This is the right upper shell of a treadmill's console, whose rail the user grips and leans on with up to 700 N. It closes onto a lower shell. Datum is the rail's centreline on that joint, at the foot of a 26° slope. Ahead of it the joint rises straight; behind it, it follows a 600 mm radius for 272 mm, then runs level for 200. A steel channel under the rail, 42 mm wide and centred 3 inboard, turns up two 3.4 mm edges, 17 mm above the joint where level. It runs level for 176 mm up to where the joint begins to curve, bends up by 16° on a 320 mm radius at its underside, 32 below the edges, then runs straight for 170. Four 4.2 mm tapping screws come up square to the slope from seats 16 mm above the joint. Measured along the joint, they are 440 and 315 mm behind datum, 3 inboard; 96 behind and 141 ahead, 76 inboard. The desk adjoins 113 mm inboard. An upright cup, 110 × 106 mm, hangs in the slope, centred 71 ahead and 44 inboard. 50,000 a year.

A plastic shell alone would flex under 700 N, so the hands' load must reach the steel. Two ribs, about 2 mm thick and 38.6 mm apart, run along the inside of the rail and stand on the channel's edges. Under an 80 mm palm they carry 700/(2 × 2 × 80) = 2.2 MPa. Two cross ribs keep them upright.

The shell is HIPS, 3 mm thick, which moulds cleanly and keeps its shape over this length. The mould opens square to the slope and parts along the curved joint. The rail is 64 mm wide at the joint and 33 high; its sides lean in by 3° and its upper edges are rounded at 10 mm for the hand.

Four bosses with 3.5 mm pilot holes meet the screw seats. The cup's opening is 0.3 mm wider than the cup on each side. It is longer up the slope, about 120 mm, because an upright cup cuts a sloping surface in a longer shape.

The model, in FreeCAD:

```python
"""Right handrail. x = 0 is the middle of the console, 421 mm inboard of the datum; y runs up the slope and z square to it."""

import FreeCAD as App
import Part
from FreeCAD import Vector
from math import cos, degrees, radians, tan

WALL = 3  # mouldings
STOUT = 3.42
PILOT = 3.3
UPRIGHT_X = 418
SLOPE, SWEEP_R = 26, 600  # level handrails run into an arc
ARC = SWEEP_R * radians(SLOPE)
GRIP_X, GRIP_W, GRIP_TIP, CONSOLE_REAR, CONSOLE_FRONT, BOW, CROWN, BELLY = 421, 64, -ARC - 200, -122, 172, 27, 33, 18
SEAM_X = 308
TRAY = (110, 106)
TRAY_X = 377
TRAY_Y = 71
CONSOLE_SCREWS = [(UPRIGHT_X, -440), (UPRIGHT_X, -315), (345, -96), (345, 141)]
BOSS_Z = 16
GRIP_RIBS_AT = (-350, -405)
CHANNEL_W = 42
CHANNEL_H = 32
CHANNEL_R = 320
CHANNEL_KINK = 16
CHANNEL_REAR = 176
CHANNEL_FRONT = 170
X_AXIS = Vector(1, 0, 0)
KINK = App.Placement(Vector(0, 0, CHANNEL_R), App.Rotation(X_AXIS, CHANNEL_KINK)) * App.Placement(
    Vector(0, 0, -CHANNEL_R), App.Rotation()
)


def moved(shape, place):
    """A copy of a shape, carried along by a placement."""
    shape = shape.copy()
    shape.Placement = place * shape.Placement
    return shape


def nearest_edge(shape, point):
    """The edge whose middle is nearest to a point."""
    return min(shape.Edges, key=lambda edge: (edge.CenterOfMass - point).Length)


def peg(foot, d, high, draft):
    """A boss or core pin that is d across at its foot and narrows upward."""
    return Part.makeCone(d / 2, d / 2 - high * tan(radians(draft)), high, foot)


def slab(x0, x1, y0, y1, z0, z1, draft=0):
    """A block that narrows in y from z0 toward z1."""
    lean = abs(z1 - z0) * tan(radians(draft))
    corners = [
        Vector(x0, y0, z0),
        Vector(x0, y1, z0),
        Vector(x0, y1 - lean, z1),
        Vector(x0, y0 + lean, z1),
    ]
    return Part.Face(Part.makePolygon(corners + corners[:1])).extrude(Vector(x1 - x0, 0, 0))


def section(corners):
    """A flat outline across the handrail."""
    return Part.Face(Part.makePolygon([Vector(x, 0, z) for x, z in corners + corners[:1]]))


def station(at, x=0, rise=0):
    """A place on the parting line, at a distance from the foot of the slope."""
    on_arc = min(max(at, -ARC), 0)
    turn = App.Placement(Vector(x, 0, SWEEP_R), App.Rotation(X_AXIS, degrees(on_arc / SWEEP_R)))
    return turn * App.Placement(Vector(0, at - on_arc, rise - SWEEP_R), App.Rotation())


def position(at, x, rise):
    return station(at, x, rise).Base


def swept(corners):
    """A section carried along the parting line, from behind the tip to beyond the front edge."""
    flat = section(corners)
    arc = flat.revolve(Vector(0, 0, SWEEP_R), Vector(-1, 0, 0), SLOPE)
    front = flat.extrude(Vector(0, CONSOLE_FRONT + 10, 0))
    rear = flat.extrude(Vector(0, GRIP_TIP + ARC - 10, 0))
    return arc.fuse([front, moved(rear, station(-ARC))])


def ahead_of(end, rake, inset):
    """The space in front of a raked rear end."""
    rear = station(end) * App.Placement(Vector(0, 0, 0), App.Rotation(X_AXIS, -90 - rake))
    return moved(Part.makeBox(2000, 2000, 2000, Vector(-1000, -1000, inset)), rear)


def beyond_front(at, z0, z1, draft=3):
    """The space in front of the bowed edge of the console."""
    bow = Part.BezierCurve()
    bow.setPoles([Vector(-500, at - BOW, z0), Vector(0, at + BOW, z0), Vector(500, at - BOW, z0)])
    sides = Part.makePolygon(
        [
            Vector(500, at - BOW, z0),
            Vector(500, at + 400, z0),
            Vector(-500, at + 400, z0),
            Vector(-500, at - BOW, z0),
        ]
    )
    way = Vector(0, -(z1 - z0) * tan(radians(draft)), z1 - z0)
    return Part.Face(Part.Wire([bow.toShape()] + sides.Edges)).extrude(way)


def console_body(inset):
    """The upper half: the right handrail and the desk beside it."""
    high, r = CROWN - inset, 10
    half = GRIP_W / 2 - inset
    lean = tan(radians(3))

    # the desk runs on past the seam, and its hollow runs out of its end
    left, right = -inset, GRIP_X + half
    body = swept([(left, 0), (right, 0), (right - high * lean, high), (left, high)])
    body = body.common(ahead_of(GRIP_TIP, 4, inset))
    tip = nearest_edge(body, position(GRIP_TIP, (left + right) / 2, high))
    body = body.makeFillet(2.2 * r - inset, [tip])

    # behind the desk, only the grip remains
    inner = GRIP_X - half
    beside = swept(
        [
            (left - 10, -1),
            (inner - lean, -1),
            (inner + (high + 1) * lean, high + 1),
            (left - 10, high + 1),
        ]
    )
    body = body.cut(beside.cut(ahead_of(CONSOLE_REAR, 12, inset)))
    body = body.cut(beyond_front(CONSOLE_FRONT - inset, -1, 60))

    # The outer edges that stand clear of the parting line
    middle = (GRIP_TIP - ARC) / 2
    ridges = [
        position(middle, GRIP_X + half, high),
        position(middle, GRIP_X - half, high),
        position(CONSOLE_REAR, GRIP_X / 2, high),
        Vector(GRIP_X / 2, CONSOLE_FRONT - inset, high),
        Vector(GRIP_X + half, CONSOLE_FRONT - BOW, high / 2),
    ]
    return body.makeFillet(r - inset, [nearest_edge(body, p) for p in ridges])


def on_wall(solid, at, rise):
    """Trims a boss where it enters the curved wall."""
    return solid.cut(moved(Part.makeBox(1000, 1000, 100, Vector(-500, -500, 0)), station(at, 0, rise)))


def channel(corners):
    """A section carried along the steel channel: level, round its 16° bend and straight on."""
    flat = section(corners)
    bend = flat.revolve(Vector(0, 0, CHANNEL_R), X_AXIS, CHANNEL_KINK)
    rear = flat.extrude(Vector(0, -CHANNEL_REAR, 0))
    front = flat.extrude(Vector(0, CHANNEL_FRONT, 0))
    return bend.fuse([rear, moved(front, KINK)])


def grip_rails():
    """Two ribs in the handrail stand on the edges of the steel channel from end to end."""
    edge, foot = (CHANNEL_W - STOUT) / 2, CHANNEL_H + 0.15  # with the coat
    top = CROWN + BELLY
    rails = []
    for x in (-edge, edge):
        rail = channel([(x - 1, foot), (x + 1, foot), (x + 1.2, top), (x - 1.2, top)])
        rails.append(moved(rail, station(-ARC, UPRIGHT_X, WALL - BELLY)))
    rails = rails[0].fuse(rails[1])
    return rails.common(slab(-500, 500, -412, -14, 200, 0, 1)).common(console_body(WALL - 0.7))


def handrail():
    """The right handrail, which meets the desk at a seam."""
    shell = console_body(0).cut(console_body(WALL))
    for x, at in CONSOLE_SCREWS:
        foot = position(at, x, BOSS_Z)
        shell = shell.fuse(on_wall(peg(foot, 8.4, 30, -0.6), at, CROWN - 2))
        shell = shell.cut(peg(foot, PILOT + 0.2, 14, 0.6))

    shell = shell.fuse(grip_rails())
    for at in GRIP_RIBS_AT:  # they brace the rails
        rib = slab(1.5 - CHANNEL_W / 2, CHANNEL_W / 2 - 1.5, 0, 1.5, 0.5, 30, -1)
        rib = rib.translated(position(at, UPRIGHT_X, WALL - BELLY + CHANNEL_H))
        shell = shell.fuse(on_wall(rib, at, CROWN - 2))

    reach = TRAY[1] / 2 / cos(radians(SLOPE))
    half = TRAY[0] / 2 + 0.3
    tray_opening = slab(
        TRAY_X - half, TRAY_X + half, TRAY_Y - reach - 1.6, TRAY_Y + reach + 0.3, -BELLY - 1, CROWN + 1
    )
    upright = [edge for edge in tray_opening.Edges if edge.BoundBox.ZLength > 1]
    shell = shell.cut(tray_opening.makeFillet(4, upright))

    seam = SEAM_X + 0.9
    desk = section([(-20, -1), (seam - 61 * tan(radians(0.6)), -1), (seam, 60), (-20, 60)])
    desk = desk.extrude(Vector(0, 400, 0)).translated(Vector(0, -200, 0))
    return shell.cut(desk).removeSplitter()


result = handrail()
Part.show(result)
```
